This part closes the drive end of a servo motor and carries it on the machine. Distances run back from the mounting face; all screw circles have their holes on the corners.
- Machine: 92 mm square pad, 80 H7 recess 4 deep, four M6 screws on a 100 circle, put in from behind
- Coupling hub, 53.6 across, turning level with the mounting face
- Shaft seal 30 × 7, its front at 2
- Steel bearing 32 × 9, its front at 13, put in from behind and standing 0.2 out of its seat; 475 N across, 150 N rearward, 90 °C
- Bearing's retaining plate: four M3 screws on a 39 circle
- Motor body: front face at 44, bore 83 × 7 deep, joint sealed to IP65
- Four M5 bolts from the body on a 97 circle, ending at 31, 4.9 kN each
- Space for a brake, 60 across, from 28 to 44
- 1,500 a year

The screws need room behind the flange and the brake needs room inside, so the shield is a hollow neck between two 7 mm plates. It is gravity die cast in A356, then turned and drilled. The die parts across two corners, so the square's flats need no draft.

The neck is 76 mm across. An M6 hexagon head on the 100 circle clears its 84 mm step by about 2.5 mm. The bay inside starts at 68 mm and tapers 2° for the core.

The rear plate is tapped right through. Seven millimetres of M5 thread shear at about π × 5 × 7 × 0.8 × 115 = 10 kN, twice the load. A spigot with an O-ring groove enters the body inside the bolt circle, so the bolts stay out of the sealed space.

The hub round the bearing is 46 mm across, which leaves 2 mm of metal outside the M3 threads. A 27 mm throat gives the bearing its shoulder. The face inside the spigot lies 2 mm back, clear of the coupling.

CAD program (CadQuery, mm):

```python
"""Front shield, with its mounting face at z = 0 and the motor below it, so that distances back from that face are negative. Its diagonals lie along x and y, so that the die parts across two corners and the flats need no draft."""

from math import hypot, radians, tan
import cadquery as cq

FRAME = 92
FLANGE_T = 7
NECK_L = 30
PLATE_T = 7
BODY_L = 152
BODY_FRONT = -(FLANGE_T + NECK_L + PLATE_T)
LEAD_IN = 0.5
EDGE_BREAK = 0.4  # on the castings' cut edges that a hand meets
CORE_DRAFT = 2
CAST_R = 2
PITCH = {3: 0.5, 4: 0.7, 5: 0.8}  # ISO metric coarse
CHIP_ROOM = 3  # drilled beyond a blind thread
REGISTER_D = 83
REGISTER_L = 6
REGISTER_PLAY = 0.06
ORING_AT, ORING_GROOVE_W, ORING_GROOVE_D = 3, 2, 80.7
FLANGE_CORNER_D, FIXING_PCD, FIXING_D = 115, 100, 7
SPIGOT_D, SPIGOT_H, SPIGOT_BORE = 80, 3, 70
NECK_D, NECK_R, NECK_STEP_D, NECK_STEP = 76, 3, 84, 1
CORNER_D = 108
BAY_D, HUB_D = 68, 46  # the bay for the optional brake
FACE_SUNK = 2  # inside the spigot, face and seal lie this far behind the mounting face
SEAL_D, SEAL_W, THROAT_D = 30, 7, 27
SEAL_BACK, BAY_FLOOR = -FACE_SUNK - SEAL_W, -FACE_SUNK - FLANGE_T
SLEEVE_L = 12
BEARING_D = 32
BEARING_W = 9
SHAFT_CLIP_T = 1
FRONT_BEARING = -SLEEVE_L - SHAFT_CLIP_T - BEARING_W  # its rear face
RETAINER_PCD = 39
RETAINER_SCREW_D, RETAINER_THREAD_L = 3, 8
RETAINER_NIP = 0.2  # the outer ring stands this far out of its seat, so that the retainer clamps it
FRONT_HUB_END = FRONT_BEARING + RETAINER_NIP
TIE_PCD = 97
TIE_D = 5


def lean(length, angle):
    return length * tan(radians(angle))


def half_section(points):
    """The half section of a round piece, from corners (r, z), or (r, z, radius) where they are rounded."""
    corners = [p[:2] for p in points]
    section = cq.Sketch().polygon([*corners, corners[0]])
    for r, z, radius in (p for p in points if len(p) == 3):
        section = section.vertices(cq.selectors.NearestToPointSelector((r, z, 0))).fillet(radius).reset()
    return section


def spigot(z, way):
    """Corners of a spigot with its O-ring groove, from the joint face at z to its tip."""
    r, groove = (REGISTER_D - REGISTER_PLAY) / 2, ORING_GROOVE_D / 2
    near, far = ORING_AT - ORING_GROOVE_W / 2, ORING_AT + ORING_GROOVE_W / 2
    corners = [(r, 0), (r, near), (groove, near), (groove, far), (r, far), (r, REGISTER_L - LEAD_IN), (r - LEAD_IN, REGISTER_L)]
    return [(radius, z + way * out) for radius, out in corners]


def on_outline(edge):
    """Whether the edge lies on the outline of one of the flange's or the plate's flat faces."""
    c = edge.Center()
    level = any(abs(c.z - z) < 1e-4 for z in (0, -FLANGE_T, BODY_FRONT + PLATE_T, BODY_FRONT))
    return level and hypot(c.x, c.y) > FRAME / 2 - LEAD_IN


SHIELD_BAY = [
    (BAY_D / 2, BODY_FRONT - REGISTER_L),
    (BAY_D / 2 - lean(BAY_FLOOR - BODY_FRONT + REGISTER_L, CORE_DRAFT), BAY_FLOOR, CAST_R),
    (HUB_D / 2 + lean(BAY_FLOOR - FRONT_HUB_END, CORE_DRAFT), BAY_FLOOR, CAST_R),
    (HUB_D / 2, FRONT_HUB_END),
]
SHIELD_FACE = [(SPIGOT_D / 2 - LEAD_IN, SPIGOT_H), (SPIGOT_D / 2, SPIGOT_H - LEAD_IN), (SPIGOT_D / 2, 0), (FLANGE_CORNER_D / 2, 0), (FLANGE_CORNER_D / 2, -FLANGE_T)]
NECK_STEP_EDGE = [(NECK_STEP_D / 2, EDGE_BREAK - FLANGE_T - NECK_STEP), (NECK_STEP_D / 2 - EDGE_BREAK, -FLANGE_T - NECK_STEP)]
SEAL_SEAT = [
    (SPIGOT_BORE / 2 + EDGE_BREAK, SPIGOT_H), (SPIGOT_BORE / 2, SPIGOT_H - EDGE_BREAK), (SPIGOT_BORE / 2, -FACE_SUNK),
    (SEAL_D / 2 + LEAD_IN, -FACE_SUNK), (SEAL_D / 2, -FACE_SUNK - 2 * LEAD_IN), (SEAL_D / 2, SEAL_BACK),
]
FRONT_BEARING_SEAT = [
    (BEARING_D / 2 + LEAD_IN, FRONT_HUB_END), (BEARING_D / 2, FRONT_HUB_END + LEAD_IN), (BEARING_D / 2, FRONT_BEARING + BEARING_W),
    (THROAT_D / 2, FRONT_BEARING + BEARING_W), (THROAT_D / 2, SEAL_BACK),
]

section = half_section([
    *SEAL_SEAT[::-1], *SHIELD_FACE, (NECK_STEP_D / 2, -FLANGE_T), *NECK_STEP_EDGE,
    (NECK_D / 2, -FLANGE_T - NECK_STEP, NECK_R), (NECK_D / 2, BODY_FRONT + PLATE_T, NECK_R),
    (CORNER_D / 2, BODY_FRONT + PLATE_T), (CORNER_D / 2, BODY_FRONT), *spigot(BODY_FRONT, -1), *SHIELD_BAY, *FRONT_BEARING_SEAT,
])
frame = cq.Workplane("XY").box(FRAME, FRAME, 2 * BODY_L).rotate((0, 0, 0), (0, 0, 1), 45)
shield = (
    cq.Workplane("XZ")
    .placeSketch(section)
    .revolve(360, (0, 0, 0), (0, 1, 0))
    .intersect(frame)
)
shield = shield.edges().filter(on_outline).chamfer(EDGE_BREAK)

retainer_holes = (
    cq.Workplane("XY", origin=(0, 0, FRONT_HUB_END))
    .polarArray(RETAINER_PCD / 2, 0, 360, 4)
    .circle(RETAINER_SCREW_D / 2)
    .extrude(RETAINER_THREAD_L)
    .polarArray(RETAINER_PCD / 2, 0, 360, 4)
    .circle((RETAINER_SCREW_D - PITCH[RETAINER_SCREW_D]) / 2)
    .extrude(RETAINER_THREAD_L + CHIP_ROOM)
)
shield = shield.cut(retainer_holes)

fixing_holes = (
    cq.Workplane("XY")
    .polarArray(FIXING_PCD / 2, 0, 360, 4)
    .circle(FIXING_D / 2)
    .extrude(-FLANGE_T)
)
shield = (
    shield.cut(fixing_holes)
    .edges("%CIRCLE")
    .filter(lambda e: abs(e.radius() - FIXING_D / 2) < 1e-4)
    .chamfer(LEAD_IN)
)

tie_holes = (
    cq.Workplane("XY", origin=(0, 0, BODY_FRONT))
    .polarArray(TIE_PCD / 2, 0, 360, 4)
    .circle(TIE_D / 2)
    .extrude(PLATE_T)
)
result = shield.cut(tie_holes)
```
